- Visible cover over the steel hoop across a cleaning robot; it holds the controls.
- Datum: the hoop's top on the centreline. y is forward from the machine's cross-line.
- Hoop sides: x ±381 up to 153 mm down; above that they slope in, to x ±342 at 38 mm down and x ±250 at the top. Its rib, at y 90 to 98, rises to 27 mm, with shoulders of 218 mm radius centred at x ±185.
- Four M5 posts, 30 mm high, at x ±82, y −22 and 78. They hold the cover and a screen frame of 188 × 120 × 2 mm, which must lie sunk. The screen's body is 132 × 104 mm, and its cable comes up from below.
- Lifting threads M12 for eye bolts at x ±123, y 58, in steel bosses 24 mm across and 26 mm high. Two 22 mm switches at x ±175, y 55. Two M5 trim screws at x ±123, y 0.
- Behind, hinges and a 452 mm wide tank recess pass through, up to 6 mm.
- The side covers begin 144 mm down. A shell overlaps the front edge at y 110, and reaches back to y 87.
- Splashes and detergent. 150 a year.

A skin 768 mm wide at this volume calls for vacuum forming, which needs only one cheap mould. I use 3 mm ABS, routed and painted.

The shape follows the rib with 6 mm of air, so outer shoulders of 227 mm radius. The sides lean by 3° and the rear by 1° to release from the mould, and the rear edges are rounded by 9 mm. Front and underside stay open: the cover drops on from above, and the shell hides its front edge.

The screen frame sits in a recess 190 × 122 mm and 3 mm deep, whose floor rests on the four posts. The frame's screws clamp the skin between frame and steel, so the cover needs no fixings of its own. A cut-out 140 mm wide, which runs out through the front edge, passes the screen and its cable.

The rear has a notch 460 mm wide, up to 7 mm above the hoop, for the tank recess and hinges. The switch holes are 22.3 mm, and 26 mm holes let the lifting bosses through with 1 mm of air all round. With bosses 26 mm high the robot can't be lifted safely: an M12 eye bolt's collar is 30 mm across, so it lands on the plastic, 10 mm above the steel. I therefore ask the hoop's designer for bosses 37 mm high, on which the collar seats on steel, 1 mm above the skin. Each shoulder also has a pocket that runs out to the side, with its floor 13 mm below the cover's top.

CAD program (CadQuery, mm):

```python
"""Arch top. z counts from the floor; the hoop's top lies at z = 775."""

from math import radians, tan
import cadquery as cq

SIDES = (-1, 1)
CLEAR = {3: 3.4, 4: 4.5, 5: 5.5, 6: 6.6, 8: 9, 10: 11}  # ISO 273, medium
ARCH_HALF, ARCH_TOP, ARCH_SEAM, ARCH_REAR, ARCH_FRONT, ARCH_WALL = 384, 811, 632, -47, 110, 3
ARCH_FLAT, ARCH_BEND, ARCH_EDGE = 185, 227, 9
POCKET_X, POCKET_Y, POCKET_W, POCKET_DEPTH = 220, 53, 70, 13
SCREEN_Y = 28
BEZEL_W = 188
BEZEL_H = 120
BEZEL_SUNK = 3
BEZEL_SCREWS = [(s * 82, SCREEN_Y + k * 50) for s in SIDES for k in SIDES]
EYE_X, EYE_Y, CONE_Y, SWITCH_X, SWITCH_Y, SWITCH_HOLE = 123, 58, 0, 175, 55, 22.3  # IEC 60947-5-1 panel hole
LID_POCKET_PLAN = [(226, 0), (226, -150), (180, -226)]
HOOP_TOP = 775


def bore(d, places, depth=12):
    """Holes down from the arch's top."""
    return cq.Workplane("XY", origin=(0, 0, ARCH_TOP)).pushPoints(places).circle(d / 2).extrude(-depth)


def slope(angle):
    return tan(radians(angle))


def rounded(w, h, r):
    """A rectangle with round corners."""
    return cq.Sketch().rect(w, h).vertices().fillet(r)


def arch_top_form(inset=0, past=0):
    foot, top, sunk = ARCH_SEAM - past, ARCH_TOP - inset, ARCH_TOP - BEZEL_SUNK - inset
    grow = inset * slope(22.5)
    half = lambda z: ARCH_HALF - inset - (z - ARCH_SEAM) * slope(3)
    rear = lambda z: ARCH_REAR + inset + (z - ARCH_SEAM) * slope(1)
    bend = ARCH_BEND - inset
    side = ARCH_FLAT + bend

    front_view = (
        cq.Workplane("XZ")
        .polyline([(-half(foot), foot), (half(foot), foot), (half(850), 850), (-half(850), 850)])
        .close()
        .extrude(200, both=True)
    )
    side_view = (
        cq.Workplane("YZ")
        .polyline([(rear(foot), foot), (200, foot), (200, 850), (rear(850), 850)])
        .close()
        .extrude(400, both=True)
    )
    form = (
        cq.Workplane("XZ", origin=(0, -80, 0))
        .moveTo(-side, 500)
        .lineTo(side, 500)
        .lineTo(side, top - bend)
        .tangentArcPoint((ARCH_FLAT, top), relative=False)
        .lineTo(-ARCH_FLAT, top)
        .tangentArcPoint((-side, top - bend), relative=False)
        .close()
        .extrude(-(ARCH_FRONT + past + 80))
        .intersect(front_view)
        .intersect(side_view)
        .faces("<Y")
        .edges("not <Z")
        .fillet(ARCH_EDGE - inset)
    )

    # the screen's recess
    recess = (
        cq.Workplane("XY", origin=(0, SCREEN_Y, sunk))
        .placeSketch(rounded(BEZEL_W + 2 + 2 * grow, BEZEL_H + 2 + 2 * grow, 6 + grow))
        .extrude(6, taper=-45)
    )

    # a shallow pocket in each shoulder
    spread = inset * slope(32.5)
    pocket = (
        cq.Workplane("XY", origin=(POCKET_X + 66, POCKET_Y, top - POCKET_DEPTH))
        .placeSketch(rounded(120 + 2 * spread, POCKET_W - 10 + 2 * spread, 8 + spread))
        .extrude(20, taper=-25)
        .faces("<Z")
        .edges()
        .fillet(2 + inset)
    )
    return form.cut(recess).cut(pocket).cut(pocket.mirror("YZ"))


# for the clean tank and the hinges
ARCH_WINDOW = (
    cq.Workplane("XY")
    .box(2 * LID_POCKET_PLAN[0][0] + 8, 30, 170)
    .edges("|Y")
    .fillet(6)
    .translate((0, ARCH_REAR, HOOP_TOP - 78))
)
SCREEN_CUT = (
    cq.Workplane("XY")
    .box(140, 156, 30)
    .edges("|Z")
    .fillet(6)
    .translate((0, SCREEN_Y + 24, ARCH_TOP))
)
EYE_HOLE = 26  # room for the hoop's lifting bosses, 24 across, which must be 37 high to stand up through these

result = (
    arch_top_form()
    .cut(arch_top_form(ARCH_WALL, 5))
    .cut(ARCH_WINDOW)
    .cut(SCREEN_CUT)
    .cut(bore(EYE_HOLE, [(s * EYE_X, EYE_Y) for s in SIDES]))
    .cut(bore(SWITCH_HOLE, [(s * SWITCH_X, SWITCH_Y) for s in SIDES]))
    .cut(bore(CLEAR[5], BEZEL_SCREWS + [(s * EYE_X, CONE_Y) for s in SIDES]))
)
```
